- One post stands at each front corner of a machine's upper frame, between a foot plate and the roof.
- Datum: the post's foot; the roof's underside is 964 mm above it.
- 40 x 40 cross tubes meet the inner face at heights 673 to 713 and 924 to 964. Another meets the rear face at the top, and a 20 x 30 brace at height 368. All are steel.
- A 5 mm clear guard lies on the inner face, held by M5 screws at heights 49, 239, 429 and 619, on the middle of the face. They can be reached from the guard's side only.
- A door's edge passes 53 mm behind the front face.
- Load: at most 430 N downward, a quarter of all the frame and panels.
- Needed: 120 a year, left and right.

Load hardly matters here: 430 N on about 500 mm² is under 1 MPa. Joints and neighbours set the section. I take 40 x 50 steel tube with a 3 mm wall. Its 40 mm width matches the cross tubes, and its 50 mm depth leaves 3 mm to the door.

The inside of the tube can't be reached, so the guard's screws go into M5 blind rivet nuts. These grip walls of 1.5 to 4 mm, which suits 3 mm. Their 7 mm holes are countersunk so that the nuts lie flush and the guard lies flat.

The tube is sawn to 964 mm, drilled in a jig, welded and powder coated with the frame. Because the holes lie on the middle of the face, the same piece turned half round serves the other side.

The part in CadQuery (millimetres):

```python
"""Front post, upright along z. The origin lies in its middle, 482 mm above the foot, and the guard's face looks to -x.
POST_Z and GUARD_ZS are heights above the ground that the machine stands on."""

import cadquery as cq

PAD = 4.76
PLATE = 9.53
RIVET_NUT = {4: (6, 8.7, 4.5), 5: (7, 10, 5.5)}  # hole, length as set, thread; the flush head is 2 wider than the hole
TUBE, TUBE_WALL, TUBE_R = 40, 3, 4
FRAME_TOP = 605
TABLE_Z = FRAME_TOP + PLATE
POST_DEPTH = 50
POST_LENGTH = 964
POST_Z = TABLE_Z + PAD
HOOD_Z = 1292
GUARD_PITCH = 190
GUARD_ZS = [(TABLE_Z + HOOD_Z) / 2 + (k - 1.5) * GUARD_PITCH for k in range(4)]


def rivet_holes(body, plane, points, m, wall=TUBE_WALL):
    """Countersunk holes for flush rivet nuts."""
    d = RIVET_NUT[m][0]
    return body.copyWorkplane(cq.Workplane(plane)).pushPoints(points).cskHole(d, d + 2, 90, depth=wall)


def tube(w, h, length, wall=TUBE_WALL, r=TUBE_R):
    """Rectangular steel tube, centred on the plane."""
    bore = cq.Workplane("XY").box(w - 2 * wall, h - 2 * wall, length).edges("|Z").fillet(r - wall)
    return cq.Workplane("XY").box(w, h, length).edges("|Z").fillet(r).cut(bore)


guard_face = cq.Plane(origin=(-TUBE / 2, 0, 0), xDir=(0, 0, 1), normal=(-1, 0, 0))

post = tube(TUBE, POST_DEPTH, POST_LENGTH)
post = rivet_holes(post, guard_face, [(z - POST_Z - POST_LENGTH / 2, 0) for z in GUARD_ZS], 5)

result = post
```
